The suspension arms of our warehouse AGV each rock on a 20 mm pin, and I need the seat that holds that pin on the base plate. There are three per machine, 900 a year.

Take the base's top face as datum. The pin's axis is 62 mm up and horizontal. The arm's hub is 72 mm long over its bronze thrust flanges and must be guided sideways by the seat. The arm's lowest edge is 34 mm up, and it rocks ±3°. The pin goes in from one side and has a 46 mm flange with three M5 screws on a 32 mm circle, reaching 10 mm into the seat.

The arms stand on the wheels and the base hangs from their pins, so the worst load pulls the seat up off the base with 3 kN, with about 400 N along the pin. The base is 8 mm steel, welded before the seat goes on, and the axis must come out in the right place without shimming.

This is a fork: two cheeks hold both ends of the pin and guide the arm between them. I mill it from 6061 flat bar, since at 1.5 kN a cheek the bore sees only 1,500/(20 × 16.8) = 4.5 MPa, and aluminium keeps it near half a kilogram.

The block is 106 x 48 x 86 mm. Its slot is 72.4 mm wide, which leaves 0.2 mm a side at the thrust flanges. The cheeks are then 16.8 mm thick, enough for M5 threads 12 mm deep that don't break through. Both cheeks are reamed in one pass, so the pin runs straight.

The slot's floor is 17 mm thick and takes four M8 cap screws. Their heads end 25 mm up, about 8 mm below the arm at full rock. Two 6 mm dowels, 90 mm apart, place the seat on the welded base, so the screws needn't locate it. They do carry the base: 3,000/4 = 750 N each, and the 400 N along the pin, 62 mm up, adds 400 × 62/(2 × 38) = 326 N to two of them. That makes 1.1 kN, far below the 15 kN or so of preload in a class 8.8 M8.

The model, in FreeCAD:

```python
"""Pivot seat. A fork whose cheeks carry both ends of the pin, and take the thrust of the bushes."""

import math
import FreeCAD as App
import Part
from FreeCAD import Vector


def sin(a):
    return math.sin(math.radians(a))


def cos(a):
    return math.cos(math.radians(a))


def ring_of(pcd, count, start=0):
    return [(pcd / 2 * cos(start + 360 * k / count), pcd / 2 * sin(start + 360 * k / count)) for k in range(count)]


def grid_of(dx, dy, x=0, y=0):
    return [(x + i * dx / 2, y + j * dy / 2) for i in ((-1, 1) if dx else (0,)) for j in ((-1, 1) if dy else (0,))]


PITCH = {3: 0.5, 4: 0.7, 5: 0.8, 6: 1, 8: 1.25}
CLEAR = {3: 3.4, 4: 4.5, 5: 5.5, 6: 6.6, 8: 9}
LEAD_IN = 0.5
DOWEL_D = 6
DOWEL_PROUD = 8
BASE_Z, BASE_T = 25, 8
FLOOR = BASE_Z + BASE_T
PIVOT_Z = 95
PIVOT_D = 20
BUSH_FLANGE_T = 3
SLEEVE_L = 66
SEAT_L, SEAT_W, SEAT_H, SEAT_FLOOR, SEAT_R, SEAT_PLAY, SEAT_SCREWS, SEAT_DOWELS = 48, 106, 86, 17, 9, 0.2, grid_of(28, 38), grid_of(0, 90)
SEAT_SLOT = SLEEVE_L + 2 * (BUSH_FLANGE_T + SEAT_PLAY)
SHAFT_SCREWS = ring_of(32, 3, 90)

UP, DOWN, INWARD = Vector(0, 0, 1), Vector(0, 0, -1), Vector(0, -1, 0)


def drill(d, depth, at, way):
    return [Part.makeCylinder(d / 2, depth, at, way)]


def tap(d, depth, at, way):
    return drill(d, depth, at, way) + drill(d - PITCH[d], depth + 3 * PITCH[d], at, way)


def seat(d, depth, at, way, lead=LEAD_IN):
    """A fitted or tapped bore with its lead-in."""
    return drill(d, depth, at, way) + [Part.makeCone(d / 2 + lead, d / 2, lead, at, way)]


def seat_slot():
    """The room between a seat's cheeks."""
    s = Part.makeBox(2 * SEAT_L, SEAT_SLOT, SEAT_H - SEAT_FLOOR + SEAT_R + 1,
                     Vector(-SEAT_L, -SEAT_SLOT / 2, SEAT_FLOOR))
    # the two long edges at the floor
    edges = [e for e in s.Edges
             if abs(e.CenterOfMass.z - SEAT_FLOOR) < 1e-3 and abs(e.CenterOfMass.y) > 1]
    return s.makeFillet(SEAT_R, edges)


body = Part.makeBox(SEAT_L, SEAT_W, SEAT_H, Vector(-SEAT_L / 2, -SEAT_W / 2, 0))
body = body.cut(seat_slot())

pivot = Vector(0, SEAT_W / 2, PIVOT_Z - FLOOR)
holes = seat(PIVOT_D, SEAT_W, pivot, INWARD)
for x, z in SHAFT_SCREWS:
    holes += tap(5, 12, pivot + Vector(-x, 0, z), INWARD)
for x, y in SEAT_SCREWS:
    holes += drill(CLEAR[8], SEAT_FLOOR, Vector(x, y, SEAT_FLOOR), DOWN)
for x, y in SEAT_DOWELS:
    holes += drill(DOWEL_D, DOWEL_PROUD + 2, Vector(x, y, 0), UP)

result = body.cut(holes).removeSplitter()
Part.show(result)
```
